A pan-and-tilt camera of 0.5 kg is held by its fixed round base, 35 mm across, in the half-round seat of a pipe crawler's lift, and this part closes the seat from above. Taking the camera's axis as height zero and the barrel's rear face as length zero, the seat's flat top is at 2.5 mm, with M3 threads 8 mm deep at 20.3 mm to each side and 20 mm behind the face. A 42 mm collar begins 9.5 mm behind the face, a wall stands at 30 mm, and a bracket overhead leaves 22 mm of height; the camera's drive reacts with up to 0.3 N m, the pipe is wet, and 300 clamps are needed each year.

The clamp has to hold by friction alone and let the camera be turned upright before it is tightened. I mill a 19.5 mm long arch from 6061 and bore it to 34.97 mm, so that it bears along the base. Its feet end at 3.0 mm, which leaves a 0.5 mm gap over the seat. The screws therefore squeeze the camera and not the seat.

Two M3 screws at about 1 kN each give at least 0.15 × 2,000 N × 17.5 mm = 5 N m, far above the drive's 0.3.

The crown is 4.1 mm thick and stops at 21.6 mm, just under the bracket. The shoulders slope down to ledges at 11.5 mm, where pockets with round corners take the screw heads and leave room for a key. The arch is milled from the end and the pockets from above.

The part in FreeCAD (millimetres):

```python
"""Camera clamp."""

import FreeCAD as App
import Part
from FreeCAD import Vector

X, Z = Vector(1, 0, 0), Vector(0, 0, 1)
SIDES = (-1, 1)
SLIP = 0.015
SEAT_X = (-49, -10)
SEAT_WALL = -30
SEAT_HALF = 23.5
SEAT_Z = (-19.5, 22)
CRADLE_TOP = 2.5
CLAMP_SCREWS, CLAMP_LEDGE = [(-20, s * 20.3) for s in SIDES], 11.5
BASE_R = 17.5


def bore(at, way, d, deep):
    """A flat-bottomed or through hole."""
    return Part.makeCylinder(d / 2, deep, Vector(*at), way)


low, top, half = CRADLE_TOP + 0.5, SEAT_Z[1] - 0.4, SEAT_HALF
points = [(-half, low), (half, low), (half, CLAMP_LEDGE + 1), (12, top), (-12, top), (-half, CLAMP_LEDGE + 1)]
profile = Part.makePolygon([Vector(SEAT_WALL + 0.5, y, z) for y, z in points + points[:1]])
clamp = Part.Face(profile).extrude(X * (SEAT_X[1] - SEAT_WALL - 0.5))
clamp = clamp.makeFillet(2, [e for e in clamp.Edges if e.BoundBox.XLength > 1 and e.CenterOfMass.z > low + 1])

cuts = [bore((SEAT_X[1], 0, 0), -X, 2 * BASE_R - 2 * SLIP, SEAT_X[1] - SEAT_WALL)]
for x, y in CLAMP_SCREWS:
    pocket = Part.makeBox(11, 14, top, Vector(x - 11 / 2, y * 1.1 - 14 / 2, CLAMP_LEDGE))
    cuts.append(pocket.makeFillet(3.2, [e for e in pocket.Edges if e.BoundBox.ZLength > 1]))
for x, y in CLAMP_SCREWS:
    cuts.append(bore((x, y, low), Z, 3.2, CLAMP_LEDGE))
for tool in cuts:
    clamp = clamp.cut(tool)

result = clamp
Part.show(result)
```
